- The rear arm of a swinging frame that presses a rubber roller against a driven feed roller, to pull label web.
- Datum: the pivot, a 6 mm shoulder screw in an upright plate; x to the right, z up.
- Rubber roller's axle at (−15.2, −30) mm, held by an M6 countersunk screw. A tie bar to the front arm at (−18, −51), held by an M8 one. Both screws go in from the plate's side, which the arm passes with 0.1 mm of play.
- Spring pin with an M5 thread at (12, −64). It points rearward; the spring hooks on 24 mm behind the arm and pulls with 38 N shut, 55 N open.
- Feed shaft at (12, −30), with a bush flange 24 mm across and, from 11 mm off the plate, a roller 32 mm across. The frame swings 16° away from it.
- The web's edge runs 12 mm from the plate. The pivot's shoulder is 12 mm long and also takes a 1.6 mm washer.
- 60 a year.

The straight way from pivot to spring would run into the feed shaft, so the arm bows round it. Its nearest edge stays 15 mm from the shaft's axis, 3 mm clear of the bush flange, and opening only adds to that.

The spring acts on a lever of about 51 mm and the roller on one of 30 mm, so 38 N becomes 38 × 51 / 30 = 65 N at the nip.

It is laser cut from 10 mm 6061 aluminium, then drilled, tapped for the spring pin, countersunk and anodised. With the washer, 10 mm just fills the pivot's shoulder and stays clear of the web and, by 0.9 mm, of the feed roller's end. Both countersinks are on the plate's side, so the heads lie flush and pass it freely. The M8 head is 18 mm across, so the arm is 24 mm wide between the two screws; elsewhere 17 mm is enough. The pivot hole is 6.05 mm, a close running fit.

CAD program (CadQuery, mm):

```python
"""Nip link, seen from the front: x to the right, y up, z = 0 on the plate's side.

The pivot lies at NIP_PIVOT, not at the origin.
"""

from math import atan2, degrees, dist
import cadquery as cq

CLEAR = {3: 3.4, 4: 4.5, 5: 5.5, 6: 6.6, 8: 9}
SINK = 2.24  # countersink over thread size, ISO 10642


def heading(a, b):
    return degrees(atan2(b[1] - a[1], b[0] - a[0]))


LEVER_T = 10
WEB_T = 0.2
FEED = (-150, 3)
FEED_D = 32
NIP_D = 22
NIP = (FEED[0] - (FEED_D + NIP_D) / 2 - WEB_T, FEED[1])
NIP_PIVOT = (-162, 33)
NIP_TAIL = (-150, -31)
NIP_TIE = (-180, -18)
PIN_D = 6


def link(a, b, width):
    return (
        cq.Workplane("XY")
        .center((a[0] + b[0]) / 2, (a[1] + b[1]) / 2)
        .slot2D(dist(a, b) + width, width, heading(a, b))
        .extrude(LEVER_T)
    )


lever = (
    link(NIP_PIVOT, NIP, 17)
    .union(link(NIP, NIP_TIE, 24))
    .union(link(NIP_TIE, NIP_TAIL, 17))
    .cut(cq.Workplane("XY").center(*FEED).circle(14).extrude(LEVER_T))
)
lever = lever.faces(">Z").workplane(origin=(*NIP_PIVOT, 0)).hole(PIN_D + 0.05)
lever = lever.faces(">Z").workplane(origin=(*NIP_TAIL, 0)).hole(5)
lever = lever.faces("<Z").workplane(origin=(*NIP, 0)).cskHole(CLEAR[6], SINK * 6, 90)
lever = lever.faces("<Z").workplane(origin=(*NIP_TIE, 0)).cskHole(CLEAR[8], SINK * 8, 90)

result = lever
```
